The left foot of a posed figure needs a base that also ties it to the ankle. With the ankle's axis as datum, 96 mm above the foot's underside (which the pose holds 3 mm clear of the floor), a metal spigot points down from a shoulder at 28 mm: 19.95 mm across, 36 mm long, with 4.5 mm cross holes front to back at 36 and 56 mm. The shoe's open edge comes down 85 mm below the axis, 80 mm wide at the heel and about 104 mm across the ball, from 174 mm in front to 58 mm behind. A heel cuff with a 2 mm wall stands outside it at the same level, 95 mm wide, from 30 mm in front to 64 mm back. Shoe and cuff are turned 3 degrees about the spigot, toe inward, and both have 8.7 mm holes behind, in line with the cross holes. A stand carries the figure, but someone may catch the toe with 100 N. Indoors, one a year.

I make base and socket one piece, so the foot has no joint between floor and ankle. In printed PA12 the tall socket on a thin plate needs no tooling.

The base is 11 mm thick and about 240 mm long. It stands out a little round the shoe, and at the heel it reaches at least 1 mm past the cuff, whose 2 mm wall so has a footing all round. For that the heel takes the cuff's own outline, 11 mm thick, with its lower edge drawn in by 2 mm like the rest of the base. The shoe's outline with a mere swelling at the heel would be too small: at the rear corners the cuff would stand out up to 4 mm past the base, with nothing under its wall, and along the outer flank only about half the wall would be carried. Shoe and cuff are glued on.

The socket is 40 mm across with a 20.2 mm bore, which leaves walls of almost 10 mm. A 100 N knock at the toe, 175 mm out, tilts the spigot with 17.5 N m. Over 36 mm of length that presses the bore with 6 × 17,500 / (20 × 36²) = 4 MPa, which PA12 takes.

Two self-tapping screws from behind pass through the spigot and cut their threads in the socket's front wall. Their heads are sunk.

The model, in CadQuery:

```python
"""Sole left."""

import math
import cadquery as cq

ANKLE_Z = 96
LUG_SHOULDER = 28
SPIGOT = 20
SPIGOT_LONG = 36
SPIGOT_HOLES = (36, 56)
SOLE_THICK, TOE_OUT = 11, -3
SHOE = (SOLE_THICK, -40, 40, -174, 58, 2.3)
HEEL_CUP = (SOLE_THICK, -47.5, 47.5, -90, 64, 2.5)  # the cuff's lowest row, where it stands on the sole
FLANKS = {"side": lambda u: u, "inside": lambda u: -min(u, 0) ** 2}


def eased(rows, step, share=1):
    """Rows at even steps, on curves through the given ones that never overshoot."""
    spans = [math.hypot(b[0] - a[0], max(abs(v - u) for u, v in zip(a[1:], b[1:]))) for a, b in zip(rows, rows[1:])]
    rates = [[(v - u) / h for u, v in zip(a, b)] for a, b, h in zip(rows, rows[1:], spans)]
    slopes = [rates[0], *([2 * p * q / (p + q) if p * q > 0 else 0 for p, q in zip(a, b)] for a, b in zip(rates, rates[1:])), rates[-1]]

    def row_at(s, k=0):
        while k < len(spans) - 1 and s > spans[k]:
            s, k = s - spans[k], k + 1
        t, h = s / spans[k], spans[k]
        return [(1 + 2 * t) * (1 - t) ** 2 * a + t * (1 - t) ** 2 * h * p + t * t * (3 - 2 * t) * b + t * t * (t - 1) * h * q
                for a, b, p, q in zip(rows[k], rows[k + 1], slopes[k], slopes[k + 1])]

    marks = [0]
    while marks[-1] < sum(spans):
        marks.append(marks[-1] + share * step)
    return [row_at(s * sum(spans) / marks[-1]) for s in marks]


def ring(row, swells, count):
    """Points round one row, from the back."""
    z, x0, x1, y0, y1, n = row
    points = []
    for k in range(count):
        t = 2 * math.pi * k / count
        r = (abs(math.sin(t)) ** n + abs(math.cos(t)) ** n) ** (-1 / n)
        u, v = r * math.sin(t), r * math.cos(t)
        x, y = (x0 + x1 + u * (x1 - x0)) / 2, (y0 + y1 + v * (y1 - y0)) / 2
        for toward, at, middle, across, tall, rise in swells:
            x += rise * math.exp(-((y - at) / across) ** 2 - ((z - middle) / tall) ** 2) * FLANKS[toward](u)
        points.append(cq.Vector(x, y, z))
    return points


def skin(rows, swells=(), step=3, count=36):
    """A smooth solid through rows."""
    for finer in range(20):  # a loft of a higher degree than 3 ripples: then the rows are set a little closer
        grid = [ring(row, swells, count) for row in eased(rows, step, 1 - 0.02 * finer)]
        wires = [cq.Wire.assembleEdges([cq.Edge.makeSpline(line, periodic=True, parameters=list(range(count + 1)))]) for line in grid]
        solid = cq.Solid.makeLoft(wires)
        flank = next(f for f in solid.Faces() if f.geomType() == "BSPLINE")
        if flank._geomAdaptor().VDegree() <= 3:
            break
    return solid


SOLE_SEAT = 13


def foot_skin(rows, swells=()):
    """A solid of the foot, about the ankle, with the toe turned out by TOE_OUT degrees; the left foot's -3 turns it in."""
    return cq.Workplane(obj=skin(rows, swells)).rotate((0, 0, 0), (0, 0, 1), TOE_OUT).translate((0, 0, -ANKLE_Z))


_, x0, x1, y0, y1, n = SHOE
rows = [(z, x0 - out, x1 + out, y0 - out + 2, y1 + out + 3, n) for z, out in ((0, 1), (3, 3), (8, 3.5), (SOLE_THICK, 3))]
_, x0, x1, y0, y1, n = HEEL_CUP
heel = [(z, x0 - out, x1 + out, y0 - out, y1 + out, n) for z, out in ((0, -1), (3, 1), (8, 1.5), (SOLE_THICK, 1))]
# toward, at, z, across, up and down, rise
swells = [("side", -108, 20, 64, 40, 14), ("side", 28, 5, 38, 40, 11), ("inside", 14, 5, 34, 40, 14)]

sole = foot_skin(rows, swells)
sole = sole.union(foot_skin(heel))  # footing for the cuff, 1 mm outside it; its front end lies within the sole

# socket for the ankle's spigot
socket = cq.Workplane("XY", origin=(0, 0, -ANKLE_Z + 5)).circle(40 / 2).extrude(ANKLE_Z - 5 - LUG_SHOULDER)
bore = cq.Workplane("XY", origin=(0, 0, -LUG_SHOULDER)).circle((SPIGOT + 0.2) / 2).extrude(-(SPIGOT_LONG + 1))
sole = sole.union(socket).cut(bore)

holes = [(0, -z) for z in SPIGOT_HOLES]
sole = (
    sole
    .cut(cq.Workplane("XZ").pushPoints(holes).circle(4.5 / 2).extrude(-20))
    .cut(cq.Workplane("XZ", origin=(0, SOLE_SEAT, 0)).pushPoints(holes).circle(8.7 / 2).extrude(-20))
    .cut(cq.Workplane("XZ").pushPoints(holes).circle(3.4 / 2).extrude(21))
)

result = sole
```
